- In a cable gland, a screwed brass nose turns as it presses a rubber seal. A part is needed between them that passes on the thrust but not the twist.
- The nose's flat face is 15.6 mm outside and 12.6 mm inside. It presses with up to 3.3 kN.
- The seal fills a smooth 16.5 mm bore. The part follows it along that bore, after dropping in through a thread whose crests leave 16.38 mm.
- At the end of travel, 6.55 mm remains between nose and seat for this part and the rubber; the rubber needs at least 5 mm.
- A cable of up to 11.5 mm passes through the middle.
- Yearly need: 10,000, for use from -40 to +100 °C.

The nose's face has 66 mm², so the part bears 3,300 / 66 = 50 MPa. A solid PTFE ring would be slippery enough but would flow under that pressure. Stainless 304 bears it easily, and a thin black PTFE coat lets the nose slip instead of turning the rubber.

The outside is 16.2 mm: it passes the thread crests, and leaves a gap of only 0.15 mm a side in the bore for rubber to creep into. The 12 mm hole clears the thickest cable by 0.25 mm a side and lies inside the nose's face, so the whole face is supported.

At 1 mm thick it leaves 5.55 mm for the rubber. A compound die cuts hole and rim in one stroke, which keeps them concentric, and tumbling takes off the burrs before coating.

The part in build123d (millimetres):

```python
"""Anti-friction ring. The brass nose slips on the PTFE coat of this ring, so that the seal isn't twisted."""

from build123d import *

BORE_D = 12
CHAMBER_D = 16.5
WASHER_D = CHAMBER_D - 0.3
RING_T = 1

with BuildPart() as ring:
    with BuildSketch():
        Circle(WASHER_D / 2)
        Circle(BORE_D / 2, mode=Mode.SUBTRACT)
    extrude(amount=RING_T)

result = ring.part
```
